This part wedges between a keyed shaft and a tapered hub, centres the hub and passes 565 N·m. Measure from the plane of the cone's large end; angles count anticlockwise from the key, seen from the flange side.

- Shaft: 34.925 mm, +0/-0.05. It must slide on, then be gripped. Key 7.94 mm wide, as long as this part, top 20.97 mm from the axis, able to take the full torque alone.
- Hub: cone 55.56 mm at the datum, 1 in 16 on the diameter. The hub is 19.05 mm long and stops about 3 mm short of the datum.
- Flange: 80.96 mm across, up to 14 mm thick, outward of the datum.
- Cap screws, 1/4-20, on a 68.26 mm circle: threaded at 30, 150 and 270 degrees, passing freely at 90, 210 and 330. Each pulls 9.6 kN.
- Set screw, 1/4-20 × 9.5 mm: radial at 0 degrees, 5.56 mm outward. It presses on the key from below the rim.

Dry, indoors. We need 3,000 a year.

Sliding on and then gripping means the bore must close by up to 0.075 mm, with my bore held to +0.025. A closed ring would need about 450 N/mm² for that, so I slit it full length, 2.0 mm wide. The slit lies opposite the keyway, where closing it doesn't pinch the key.

The key's full push is 565,000 / 19 = 29.7 kN on about 132 mm² of wall, or 225 N/mm². C45 yields at about 305.

The flange is 11.11 mm thick, which leaves about 2.2 mm of steel on each side of the radial hole's 6.75 mm counterdrill. That counterdrill, 8 mm deep, shortens the thread from 19 to 11 mm. The barrel is 22.23 mm long: the hub plus its gap.

It is turned from sawn bar, with cone and bore cut in one chucking so that they run true. A 1 mm radius groove at the cone's root lets the insert run out. The keyway is broached, then the holes are drilled and tapped. The slit comes last, because the ring springs.

The part in CadQuery (millimetres):

```python
"""Body. The flange's face lies on z = 0, the barrel points to -z and the keyway to +x."""

from math import radians, tan
import cadquery as cq

INCH = 25.4
FLANGE_D = (3 + 3 / 16) * INCH
FLANGE_T = 7 / 16 * INCH
CHAMFER = 0.8  # on rim and bore
CONE_D = (2 + 3 / 16) * INCH  # under the flange
TAPER = 1 / 16  # on the diameter
BARREL_L = 7 / 8 * INCH
RELIEF_R = 1.0  # round groove at the cone's root, where fatigue stress gathers
RELIEF_DEPTH = 0.5
LENGTH = FLANGE_T + BARREL_L
NOSE_D = CONE_D - TAPER * BARREL_L
RELIEF_D = CONE_D - 2 * RELIEF_DEPTH
BORE_D = (1 + 3 / 8) * INCH
KEY_W = 5 / 16 * INCH
KEY_ROOF = 1.526 * INCH - BORE_D / 2  # the middle of its limits, 1.518 to 1.534 in across the bore
SLIT_W = 2.0
BOLT_CIRCLE = (2 + 11 / 16) * INCH
SCREWS = 3
THREAD_D = INCH / 4
TAPPED_ANGLE = 30
TAPPED_MOUTH = 7.0
PLAIN_D = 9 / 32 * INCH
PLAIN_ANGLE = TAPPED_ANGLE + 180 / SCREWS
PLAIN_MOUTH = 8.0
SET_Z = -FLANGE_T / 2
SET_MOUTH = 7.2  # only an edge break, because the ring bends here as it closes
COUNTERDRILL_D = 17 / 64 * INCH  # just clears screw and tap
COUNTERDRILL_DEPTH = 8.0  # from the rim
DRILL_POINT = 140


def point_length(d):
    """The length of a drill's point."""
    return d / 2 / tan(radians(DRILL_POINT / 2))


# Flange, cone and bore
section = (
    cq.Sketch()
    .polygon([
        (BORE_D / 2, 0), (BORE_D / 2, -LENGTH), (NOSE_D / 2, -LENGTH), (CONE_D / 2, -FLANGE_T),
        (FLANGE_D / 2, -FLANGE_T), (FLANGE_D / 2, 0), (BORE_D / 2, 0),
    ])
    .vertices("<X or >X or <Y")
    .chamfer(CHAMFER)
    .reset()
    .push([(RELIEF_D / 2 + RELIEF_R, -FLANGE_T - RELIEF_R)])
    .circle(RELIEF_R, mode="s")
    .reset()
)
body = cq.Workplane("XZ").placeSketch(section).revolve(360, (0, 0, 0), (0, 1, 0))

# Tapped and plain holes in turn
top = cq.Workplane("XY")
underside = cq.Workplane(cq.Plane((0, 0, -FLANGE_T), (1, 0, 0), (0, 0, -1)))
for angle, d, mouth in (TAPPED_ANGLE, THREAD_D, TAPPED_MOUTH), (PLAIN_ANGLE, PLAIN_D, PLAIN_MOUTH):
    body = (
        body.copyWorkplane(top)
        .polarArray(BOLT_CIRCLE / 2, angle, 360, SCREWS)
        .cskHole(d, mouth, 90, FLANGE_T)
        .copyWorkplane(underside)  # seen from below, angles run the other way
        .polarArray(BOLT_CIRCLE / 2, -angle, 360, SCREWS)
        .cskHole(d, mouth, 90, FLANGE_T)
    )

# Keyway, and the slit opposite it
keyway = cq.Workplane("XY", origin=(0, 0, -LENGTH)).box(
    KEY_ROOF, KEY_W, LENGTH, centered=(False, True, False))
slit = cq.Workplane("XY", origin=(-FLANGE_D, 0, -LENGTH)).box(
    FLANGE_D, SLIT_W, LENGTH, centered=(False, True, False))
body = body.cut(keyway).cut(slit)

# Set screw hole, tapped into the keyway
rim = cq.Workplane("YZ", origin=(FLANGE_D / 2, 0, SET_Z))
drill_point = cq.Solid.makeCone(
    COUNTERDRILL_D / 2, 0, point_length(COUNTERDRILL_D),
    pnt=cq.Vector(FLANGE_D / 2 - COUNTERDRILL_DEPTH, 0, SET_Z), dir=cq.Vector(-1, 0, 0))
body = (
    body.copyWorkplane(rim)
    .cskHole(COUNTERDRILL_D, SET_MOUTH, 90, COUNTERDRILL_DEPTH)
    .cut(cq.Workplane(obj=drill_point))
    .copyWorkplane(rim)
    .hole(THREAD_D, FLANGE_D / 2 - BORE_D / 2)
)

result = body
```
